Design the body tube of a 1 kW servo motor, 123 mm long, within a 100 mm square; 20,000 a year. Distances run from its front end.

- Stator: steel ring, 92.1 to 92.2 mm across, from 22 to 67 mm, entering from the front. It must hold 9.54 N m at 94 °C. You may heat the tube to 170 °C. An M4 screw at 44.5 mm on the +x side locates it.
- End covers: registers 6 mm long, 91.93 mm across in front, 90.93 behind. Four M5 screws each, on a 106 mm circle at 31° from x and every 90°; a 3 mm dowel at 149° behind.
- Mounting bolts: 13 mm heads pass outside, at 45° on a 115 mm circle.
- Socket base on +x, centred at 95 mm: 43 mm square, foot 26 x 60 mm, or 62 with its gasket, M3 screws 16 x 52 mm apart. Inside it, an M4 earth screw at 95 mm, and plugs of 7.5 x 14.2 mm at 82.6 mm and 4 x 5 mm at 107.5 mm.

The section is the same from end to end, so I extrude it in 6063-T6 and saw it to length. Four 66 mm wide lobes carry the M5 threads. Between them the tube shrinks to a 99 mm barrel, which clears the 13 mm bolt heads by 1.5 mm; the lobes clear them by 1.2 mm.

The raw 90 mm bore is cut to 92 mm for the first 67 mm and to 91 mm behind, so the stator stops on a 0.5 mm shoulder. At 170 °C the bore grows by 92 x 23.5e-6 x 150 = 0.32 mm, more than the 0.21 mm of interference. With the bore held to ±0.011 mm, about 0.01 mm of grip is left at 94 °C, good for some 50 N m.

On the socket side a flat is milled at 48.5 mm from the axis, round a bare boss for the earth screw. A 17 x 10 mm window and a 10 mm hole pass the plugs. The base's M3 threads are 7 mm deep and stay blind, so they can't leak.

CAD program (CadQuery, mm):

```python
"""Housing, drawn from its front end at z = 0. Names that end in _AT are distances from the motor's mounting face, 14 mm in front of that end."""

import math
import cadquery as cq

LEAD_IN = 0.5
DOWEL_TIGHT = 0.02
PITCH = {3: 0.5, 4: 0.7, 5: 0.8, 6: 1}
FRAME, LOBE, LOBE_R, BARREL_D = 100, 66, 3, 99
GROOVE_W, GROOVE_OFFSETS = 3, (8, 14, 20)
TIE_PCD, TIE_ANGLE, TIE_DEPTH = 106, 31, 13.5
HOUSING_AT, HOUSING_L = 14, 123
STATOR_D, REAR_BORE, EXTRUDED_BORE = 92, 91, 90
PAD_X, PAD_L, PAD_R, PAD_FOOT_L, PAD_AT = 48.5, 47, 5, 27, 109  # flat for the socket base; its arms stop short of the rear screw's thread
PHASE_WINDOW, PHASE_WINDOW_R, BRAKE_WINDOW_D = (17, 10), 2.5, 10  # the two plugs go in through these
EARTH_AT = PAD_AT
EARTH_X = FRAME / 2
EARTH_BOSS_D = 8.5
DOWEL, DOWEL_IN, DOWEL_ANGLE = (3, 10), 6, 180 - TIE_ANGLE  # clocks the rear shield
BASE_SCREWS = (16, 52)
POWER_WAY = (8, 15.2, 9.5, 3, 14)
CORE_AT, SHEET, SHEETS = 36, 0.5, 90
STACK = SHEET * SHEETS
STATOR_SCREW_AT = CORE_AT + STACK / 2
CHEEK_REAR = 10
BOARD_T = 1.6
LINK_BOARD_AT = CORE_AT + STACK + CHEEK_REAR
PHASE_HEADER_AT = LINK_BOARD_AT + BOARD_T + POWER_WAY[0] / 2
BRAKE_L = 22
BRAKE_BACK_AT = 138
BRAKE_LEAD_Z = 5.5
BRAKE_AT = BRAKE_BACK_AT - BRAKE_L
BRAKE_LEAD_AT = BRAKE_AT + BRAKE_LEAD_Z


def tan(angle):
    return math.tan(math.radians(angle))


def polar(radius, angle):
    return radius * math.cos(math.radians(angle)), radius * math.sin(math.radians(angle))


def evenly(count, start=0):
    return [start + 360 * k / count for k in range(count)]


def on_circle(diameter, angles):
    return [polar(diameter / 2, angle) for angle in angles]


def circle_of(diameter, count, start=0):
    return on_circle(diameter, evenly(count, start))


def corners(length, width):
    return [(i * length / 2, j * width / 2) for i, j in ((1, 1), (-1, 1), (-1, -1), (1, -1))]


def turned(*points):
    """A closed (radius, z) outline, revolved about z."""
    return cq.Workplane("XZ").polyline(points).close().revolve(360, (0, 0, 0), (0, 1, 0))


def blind_hole(diameter, depth):
    """A drilled hole from z = 0 down, with the drill's point."""
    return turned((0, 0), (diameter / 2, 0), (diameter / 2, -depth), (0, -depth - diameter / 2 / tan(70)))


def drill_depth(size, depth):
    return depth + 2 * PITCH[size]


def tapped_hole(size, depth):
    """A blind metric thread from z = 0 down, with its tap drill's run-out."""
    thread = cq.Workplane("XY").circle(size / 2).extrude(-depth)
    return blind_hole(size - PITCH[size], drill_depth(size, depth)).union(thread)


def facing(point, normal):
    return cq.Plane(origin=point, normal=normal).location


TIES = circle_of(TIE_PCD, 4, TIE_ANGLE)
DOWEL_PLACE = polar(TIE_PCD / 2, DOWEL_ANGLE)
STATOR_SEAT_L = CORE_AT + STACK - HOUSING_AT
BASE_HOLES = [(PAD_X, y, PAD_AT - HOUSING_AT + z) for z, y in corners(*BASE_SCREWS)]
BASE_THREAD_L = 7


def near_axis(edge):
    """An upright edge's smaller distance from the x and y axes."""
    return min(abs(edge.Center().x), abs(edge.Center().y))


def far_axis(edge):
    """An upright edge's larger distance from the x and y axes."""
    return max(abs(edge.Center().x), abs(edge.Center().y))


def extrusion():
    """Four grooved lobes round the barrel; the corners stay free for the mounting bolts."""
    grooves = (
        cq.Workplane("XY")
        .pushPoints([(end * FRAME / 2, side * y) for end in (1, -1) for y in GROOVE_OFFSETS for side in (1, -1)])
        .rect(FRAME / 5, GROOVE_W)
        .extrude(HOUSING_L)
    )
    lobes = cq.Workplane("XY").rect(FRAME, LOBE).extrude(HOUSING_L).edges("|Z").fillet(LOBE_R).cut(grooves)
    barrel = cq.Workplane("XY").circle(BARREL_D / 2).extrude(HOUSING_L)
    body = lobes.union(lobes.rotate((0, 0, 0), (0, 0, 1), 90)).union(barrel)
    body = body.edges("|Z").filter(lambda e: near_axis(e) < LOBE / 2 - LOBE_R - 1).fillet(0.4)
    body = (
        body.edges("|Z")
        .filter(lambda e: abs(near_axis(e) - LOBE / 2) < 0.01 and far_axis(e) < FRAME / 2 - LOBE_R - 1)
        .fillet(1)
    )
    return body.cut(cq.Workplane("XY").circle(EXTRUDED_BORE / 2).extrude(HOUSING_L))


front, rear = STATOR_D / 2, REAR_BORE / 2
housing = extrusion()

# stator seat with its shoulder, and the rear register's bore
housing = housing.cut(
    turned((0, 0), (front + LEAD_IN, 0), (front, 2 * LEAD_IN), (front, STATOR_SEAT_L), (rear, STATOR_SEAT_L),
           (rear, HOUSING_L - 2 * LEAD_IN), (rear + LEAD_IN, HOUSING_L), (0, HOUSING_L))
)

tie_hole = tapped_hole(5, TIE_DEPTH).val()
for x, y in TIES:
    for z, way in ((0, -1), (HOUSING_L, 1)):
        housing = housing.cut(cq.Workplane(obj=tie_hole.moved(facing((x, y, z), (0, 0, way)))))
housing = housing.cut(blind_hole(DOWEL[0] - DOWEL_TIGHT, DOWEL_IN + LEAD_IN).translate((*DOWEL_PLACE, HOUSING_L)))

# flat for the socket base round the earth boss, the plugs' windows, and the threads of the earth and stator screws
pad = (
    cq.Sketch()
    .rect(PAD_L, PAD_L)
    .vertices()
    .fillet(PAD_R)
    .reset()
    .rect(FRAME, PAD_FOOT_L)
    .clean()
    .circle(EARTH_BOSS_D / 2, mode="s")
)
housing = housing.cut(
    cq.Workplane("YZ", origin=(PAD_X, 0, PAD_AT - HOUSING_AT)).placeSketch(pad).extrude(FRAME / 2 - PAD_X)
)
phase_window = (
    cq.Workplane("YZ", origin=(EARTH_X, 0, PHASE_HEADER_AT - HOUSING_AT))
    .rect(*PHASE_WINDOW)
    .extrude(-10)
    .edges("|X")
    .fillet(PHASE_WINDOW_R)
)
round_holes = (
    cq.Workplane("YZ", origin=(EARTH_X, 0, 0))
    .pushPoints([(0, BRAKE_LEAD_AT - HOUSING_AT)])
    .circle(BRAKE_WINDOW_D / 2)
    .pushPoints([(0, EARTH_AT - HOUSING_AT), (0, STATOR_SCREW_AT - HOUSING_AT)])
    .circle(4 / 2)
    .extrude(-10)
)
housing = housing.cut(phase_window).cut(round_holes)

base_hole = tapped_hole(3, BASE_THREAD_L).val()
for hole in BASE_HOLES:
    housing = housing.cut(cq.Workplane(obj=base_hole.moved(facing(hole, (1, 0, 0)))))

result = housing
```
